On the moving aluminium plates of an air-driven slide, a small insert receives the end blows: either a damper rod with a flat tip 2.6 mm across, at up to 1570 N, or the hardened ring of a stop screw, 8.4 to 10.5 mm across, at up to 766 N. It sits in an 11 mm hole 6 mm deep, with a 4 mm hole behind it, and an inductive switch must detect it from 0.5 mm. The slide makes 2.4 million double strokes a year in a dry hall, and 1200 inserts are needed annually.

The damper's tip presses with 1570 N / 5.3 mm² = 296 MPa, above the yield strength of 6061-T6 aluminium, about 275 MPa. The insert is therefore hardened steel. Stainless 420 hardens to 52 HRC, needs no plating on the struck face, and is magnetic, which suits the switch.

It is turned with grinding stock, hardened, then ground on its seat and on the struck face. The diameter is 11.03 mm, a press fit of 0.03 mm, so no screw is needed.

With a 0.2 mm chamfer the struck flat is 10.6 mm across and covers the stop screw's whole ring. The pad is 7 mm thick and stands 1 mm out of the plate. Its back spreads the damper's blow over 73 mm² round the 4 mm hole, or 22 MPa on the aluminium.

The part in FreeCAD (millimetres):

```python
"""Strike pad. z = 0 is the face that is struck."""

import FreeCAD as App
import Part
from FreeCAD import Vector

BREAK = 0.3
PAD_D, PAD_PROUD, PAD_EDGE = 11, 1, 0.2  # the flat covers the whole nose of the stop screw
PAD_SUNK = 6
PAD_PRESS = 0.03
PAD_T = PAD_SUNK + PAD_PROUD

pad = Part.makeCylinder((PAD_D + PAD_PRESS) / 2, PAD_T)
pad = pad.makeChamfer(PAD_EDGE, [e for e in pad.Edges if abs(e.CenterOfMass.z) < 1e-4])
pad = pad.makeChamfer(BREAK, [e for e in pad.Edges if abs(e.CenterOfMass.z - PAD_T) < 1e-4])

result = pad
Part.show(result)
```
